Design the fixed contact that enters a toy quadcopter's slide-in battery pack, one for each pole. It stands on a circuit board. Zero is the front solder hole at the board's top face; x points toward the pack.

- Board: 1 mm thick, two plated holes of 1.4 mm at x = 0 and −3.4 mm, front edge at x = 2.3 mm.
- Pack socket when home: face at x = 3.9 mm, slot bottom at x = 8.8 mm.
- Slot: 0.54 mm wide, from 0.3 mm below to 6.3 mm above the board's top face.
- Current 4.5 A in normal flight, 8.4 A at most.
- The pack may arrive 0.8 mm off line; the socket has funnels.
- The pack's middle is 1.95 mm above the board's top face. Put in upside down, the pack would swap the poles, so it must not take the blades then.
- It is plugged and pulled by children over the toy's life, and must stay upright and solderable.
- 120,000 a year.

A flat blank does everything here, so I stamp it from 0.5 mm C260 brass, with hole and outline in one compound die, and tin it for soldering and contact, over a thin layer of nickel that keeps the brass's zinc out of the tin.

The blade is 6 mm high and ends at x = 8.3 mm. That puts 4.4 mm inside the socket and leaves 0.5 mm before the slot's bottom. In a pack put in upside down the slot ends 2 × 1.95 + 0.3 = 4.2 mm above the board, so the blade's top 1.8 mm strikes the socket and keeps the pack out; with the pack 0.8 mm off line, 1 mm still does. Its section is 0.5 × 6 = 3 mm², so 8.4 A is 2.8 A/mm²; the two short legs together carry 7.6 A/mm². The tip's corners are cut back 1 x 0.8 mm to find the funnel.

Two legs, 3.4 mm apart, resist the pack's push better than one and share the current. Each is 1.1 mm wide, with a diagonal of 1.21 mm. Plated holes commonly vary by 0.1 mm either way, and in one of 1.3 mm that still leaves 0.09 mm; a leg 1.25 mm wide, 1.35 mm across, would jam there. In a 1.4 mm hole each leg can shift 0.17 mm sideways, which lets a loose blade stand 1 mm off line at its tip, and the funnels are needed for the pack's own 0.8 mm; so a slotted jig holds both blades straight and upright while they are soldered. They are 2 mm long and stand 1 mm out below the board for the solder. The blade's lower edge sits on the board and sets its height. For that the rounding at the legs' roots is only 0.1 mm, which can't hold the blade up by more than 0.1 mm, even where a leg lies against the side of its hole. The other corners' 0.25 mm would ride on the hole's rim there and could take up 0.25 mm of the slot's 0.3 mm. A 1.4 mm hole lies above the gap between the legs.

The model, in build123d:

```python
"""Battery blade. The front solder hole is at x = -20.8, the board's top face at y = 0."""

from build123d import *

BOARD_T = 1
CONTACT_Z = 8
BLADE_T = 0.5
BLADE_LEGS = (-24.2, -20.8)
BLADE_TIP = -12.5
BLADE_Z = (CONTACT_Z + BOARD_T, 15)  # its middle is 1 mm above the pack's, so that a pack put in upside down can't take the blades
BLADE_HOLE, BLADE_LEG_W, BLADE_PILOT = 1.4, 1.1, (-22.5, 2)
BLADE_ROOT_R = 0.1  # rounding at the legs' roots, small so that the lower edge sits on the board
CUT = Mode.SUBTRACT


def blade_outline():
    """x along the pack's way, y up from the board."""
    high, (a, b), half = BLADE_Z[1] - BLADE_Z[0], BLADE_LEGS, BLADE_LEG_W / 2
    legs = [p for y in (a, b) for p in ((y - half, 0), (y - half, -2), (y + half, -2), (y + half, 0))]
    return [(a - 1.6, high), (a - 1.6, 0), *legs, (BLADE_TIP - 1, 0), (BLADE_TIP, 0.8), (BLADE_TIP, high - 0.8), (BLADE_TIP - 1, high)]


with BuildPart() as part:
    with BuildSketch() as flat:
        Polygon(*blade_outline(), align=None)
        at_root = lambda v: abs(v.Y) < 0.01 and any(abs(v.X - x) < BLADE_LEG_W for x in BLADE_LEGS)
        fillet([v for v in flat.vertices() if not at_root(v)], BLADE_T / 2)
        fillet([v for v in flat.vertices() if at_root(v)], BLADE_ROOT_R)
        with Locations(BLADE_PILOT):
            Circle(BLADE_HOLE / 2, mode=CUT)
    extrude(amount=BLADE_T)

result = part.part
```
